In a small quadcopter a WiFi board sits above the flight board, and this piece keeps them apart. Take the flight board's top face as z 0, and the midpoint between its two mounting screws as x, y 0. All in mm.

- WiFi board: 27 x 15, underside at z 3.6, 1.8 g, gives off 0.6 W.
- Screws: 1.4 across, at (±11.5, 0), through both boards and into the body below. They clamp the whole stack.
- Locating pegs: 1.5 across, rising through both boards at (±11.5, 3.4).
- Pressure sensor on the flight board: centre (5.6, −6.2), 1.0 high. A foam pad, 3.6 square and 2.2 thick, must be pressed over it by about a quarter to keep draughts off.

The flight board has parts between the screws, which need room and air. Every gram counts. 200,000 a year.

The clamp force should pass straight down, so two round legs, 3.6 mm across, stand on the screw axes and fill the 3.6 mm between the boards. The screws run through 1.6 mm holes in them, and neither board is bent when they are tightened.

The rest is a frame only 1.0 mm thick, 27 x 12 mm, with a 19 x 8 mm opening over the flight board's parts. That saves mass and lets the WiFi board's heat out on its underside. Two 1.6 mm holes drop over the pegs.

A small lobe on the frame's edge carries the foam. Its underside is at z 2.6, so above the 1.0 mm sensor the 2.2 mm pad is squeezed to 1.6 mm, by 27 per cent.

ABS, injection moulded, with the flat top on the parting line and the legs drawn straight out.

The part in CadQuery (millimetres):

```python
"""Carrier. Frame that keeps the WiFi module above the flight board's parts."""

import math
import cadquery as cq

WALL, DRAFT = 1.0, 1.0
SCREW_HOLE_D = 1.6
MOUNT_X, MOUNT_Y, BOSS_D = 11.5, -1.0, 3.4
PEG_HOLE_D = 1.6
PEG_PITCH = 3.4
CARRIER_H, CARRIER_W, CARRIER_L, CARRIER_BAR = 3.6, 27.0, 12.0, 2.0
BAROMETER_AT = (5.6, -7.2)
BAROMETER_PAD = 3.6


def lean(height, angle=DRAFT):
    return height * math.tan(math.radians(angle))


def post(d, z0, z1, draft=DRAFT):
    """A round post or core pin, d across at z0, which narrows by the draft toward z1."""
    return (
        cq.Workplane("XZ")
        .polyline([(0, z0), (d / 2, z0), (d / 2 - lean(abs(z1 - z0), draft), z1), (0, z1)])
        .close()
        .revolve(360, (0, 0), (0, 1))
    )


def plate(width, length, radius):
    """A plate with rounded corners, at the height of the frame."""
    return (
        cq.Workplane("XY", origin=(0, 0, CARRIER_H - WALL))
        .box(width, length, WALL, centered=(True, True, False))
        .edges("|Z")
        .fillet(radius)
    )


# seat for the barometer's foam
seat = plate(BAROMETER_PAD + 0.8, BAROMETER_PAD + 0.8, 1).translate(
    (BAROMETER_AT[0], BAROMETER_AT[1] - MOUNT_Y, 0)
)
opening = plate(2 * MOUNT_X - BOSS_D - 0.6, CARRIER_L - 2 * CARRIER_BAR, 1)
peg_holes = (
    cq.Workplane("XY")
    .pushPoints([(MOUNT_X, PEG_PITCH), (-MOUNT_X, PEG_PITCH)])
    .circle(PEG_HOLE_D / 2)
    .extrude(CARRIER_H)
)
carrier = plate(CARRIER_W, CARRIER_L, 2).union(seat).cut(opening).cut(peg_holes)

boss = post(BOSS_D + 0.2, CARRIER_H - WALL, 0, 0.5)
screw_holes = (
    cq.Workplane("XY")
    .pushPoints([(-MOUNT_X, 0), (MOUNT_X, 0)])
    .circle(SCREW_HOLE_D / 2)
    .extrude(CARRIER_H)
)
for x in (-MOUNT_X, MOUNT_X):
    carrier = carrier.union(boss.translate((x, 0, 0)))

result = carrier.cut(screw_holes)
```
